Two aluminium frames in a slide-out equipment rack must stand exactly 269 mm apart, and this part keeps them there along one of the rack's M6 rods. The rod passes through 6.6 mm holes in both frames, and its end nuts clamp the stack with about 1 kN. A pump drive adds up to 250 N as this rod's share. The rod lies 60 mm to the side of the rack's centreline. A battery 82 mm wide, centred on that line, is drawn out past it, downward. The rack is dry but may see drips when the hull is opened. The yearly need is ten.

This is a compression strut with a rod through it, so plain tube cut to length does the job. I use stainless, since drips would rust bare steel.

The tube is 8 mm outside with a 0.8 mm wall. Its 6.4 mm bore slips over the rod with 0.2 mm all round, and its rim still rests on metal outside the frames' 6.6 mm holes. The section is 18 mm², so 1,250 N gives 69 MPa. As a free strut 269 mm long it would buckle at about 3.1 kN, and the rod inside catches any bow well before that.

Its edge stands 56 mm from the centreline, which leaves the battery 15 mm to pass.

Length is the only size that matters. All pieces are sawn square at one stop setting, because unequal lengths would set the frames askew.

The part in CadQuery (millimetres):

```python
"""Long spacer."""

import cadquery as cq

FRONT_SEAM, AFT_SEAM = 365, 1250
RING_L = 76
RACK_L = AFT_SEAM - FRONT_SEAM - 2 * RING_L
BAY, HEAD_T = 220, 12
HEAD_TO = BAY + HEAD_T
SPACER_D, SPACER_WALL, SHORT_SPACER = 8, 0.8, 24
SHEET = 2
TRAY_L = RACK_L - 2 * HEAD_TO - 2 * SHORT_SPACER


def ring(d0, d1, width):
    return cq.Workplane("XY").circle(d1 / 2).circle(d0 / 2).extrude(width)


SPACERS = {"bay": BAY, "tray": TRAY_L - 2 * SHEET, "short": SHORT_SPACER, "long": RACK_L - 2 * HEAD_TO}
kind = "long"

result = ring(SPACER_D - 2 * SPACER_WALL, SPACER_D, SPACERS[kind])
```
